The floor frame of a palletizing arm needs a cover over its front part, which also carries the control console. Positions are from the arm's turning axis, x to the right and y to the rear.

- Frame edges: x ±650, front y -750, both front corners cut off at 45° by 170 mm. The cover ends at y 200, above a cross beam, where another cover begins.
- The widest gap between the beams below is 270 mm. A fitter may stand there: 800 N over a 100 mm width.
- M20 studs of the levelling feet come up at (±610, -500) and are turned from above.
- The console is screwed down with M6 at x -200 and 120, y -620 and -300. Nobody can reach a nut from below.
- Two pedestal pads, 44 × 340, centred at (±218, 0), must be welded directly to the beams below, with a 6 mm weld all round.
- Hands and shins meet the outer edges. 100 a year.

One flat plate does this, laser-cut from 3 mm S235 and welded to the beams. For a strip only 100 wide, held at both edges of the 270 gap, 800 N gives 800 × 270 / 8 = 27 Nm and 180 MPa, under the 235 yield. The plate round the strip helps as well.

The pedestal's load shouldn't pass through thin sheet. Two windows of 56 × 352 leave 6 mm round each pad, so its weld reaches the beam.

The feet's studs pass through Ø22 holes. The console's four holes are Ø8.7, for self-clinching M6 nuts pressed in before welding, since nobody can hold a loose nut underneath. 

The outline follows the frame, cut corners included. Its outer edges are broken 0.3 mm on both faces.

The model, in build123d:

```python
"""Front deck."""

from functools import cache
from build123d import *

EDGE_BREAK = 0.3  # on the cut edges of sheet that a hand meets
CLEAR = {3: 3.4, 4: 4.5, 5: 5.5, 6: 6.6, 8: 9, 10: 11, 12: 13.5, 16: 17.5, 20: 22}
CLINCH = {4: 5.4, 5: 6.4, 6: 8.7}  # holes for self-clinching nuts
BEAM_W = 80
DECK_T = 3
DECK_SEAM = 200
FRAME_X = 650
FRAME_FRONT = -750
FRAME_REAR = 650
FRAME_CORNER = 170
FRONT_FOOT_Y = -500
REAR_FOOT_X = 890
PAD_X = 218
PAD = (44, 340)
PAD_WELD = 6
CONSOLE_SCREWS = [(x, y) for x in (-200, 120) for y in (-620, -300)]
SIDE_X = FRAME_X - BEAM_W / 2
REAR_Y = FRAME_REAR - BEAM_W / 2
FEET = [(s * SIDE_X, FRONT_FOOT_Y) for s in (-1, 1)] + [(s * REAR_FOOT_X, REAR_Y) for s in (-1, 1)]
CUT = Mode.SUBTRACT


def outline(points):
    """A polygon; a third number rounds that corner."""
    with BuildSketch() as sketch:
        Polygon(*[p[:2] for p in points], align=None)
        for p in points:
            if len(p) > 2 and p[2]:
                fillet(sketch.vertices().sort_by_distance((p[0], p[1], 0))[0], p[2])
    return sketch.sketch


def oblong(w, h, r=0, at=(0, 0)):
    return outline([(at[0] + i * w / 2, at[1] + j * h / 2, r) for i, j in ((-1, -1), (1, -1), (1, 1), (-1, 1))])


def prism(sketch, z0, z1, plane=Plane.XY, mode=Mode.ADD):
    extrude(plane.offset(z0) * sketch, amount=z1 - z0, dir=plane.z_dir, mode=mode)


def rod(d, z0, z1, spots=((0, 0),), plane=Plane.XY, mode=Mode.ADD):
    with Locations(*[plane.location * Pos(u, v, (z0 + z1) / 2) for u, v in spots]):
        Cylinder(d / 2, abs(z1 - z0), mode=mode)


def drill(spots, d, z0, z1, plane=Plane.XY):
    rod(d, z0, z1, spots, plane, CUT)


def break_rim(sheet):
    """Breaks the edges of a sheet round its lowest and its highest face."""
    faces = sheet.faces().sort_by(Axis.Z)
    chamfer(faces[0].outer_wire().edges() + faces[-1].outer_wire().edges(), EDGE_BREAK)


@cache
def make_front_deck():
    nose, knee = FRAME_X - FRAME_CORNER, FRAME_FRONT + FRAME_CORNER
    with BuildPart() as deck:
        prism(outline([(-nose, FRAME_FRONT), (nose, FRAME_FRONT), (FRAME_X, knee), (FRAME_X, DECK_SEAM), (-FRAME_X, DECK_SEAM), (-FRAME_X, knee)]), 0, DECK_T)
        drill(FEET[:2], CLEAR[20], 0, DECK_T)
        drill(CONSOLE_SCREWS, CLINCH[6], 0, DECK_T)
        for s in (-1, 1):  # the pedestal's pads are welded to the beams through these windows
            prism(oblong(PAD[0] + 2 * PAD_WELD, PAD[1] + 2 * PAD_WELD, 4, (s * PAD_X, 0)), 0, DECK_T, mode=CUT)
        break_rim(deck)
    return deck.part


result = make_front_deck()
```
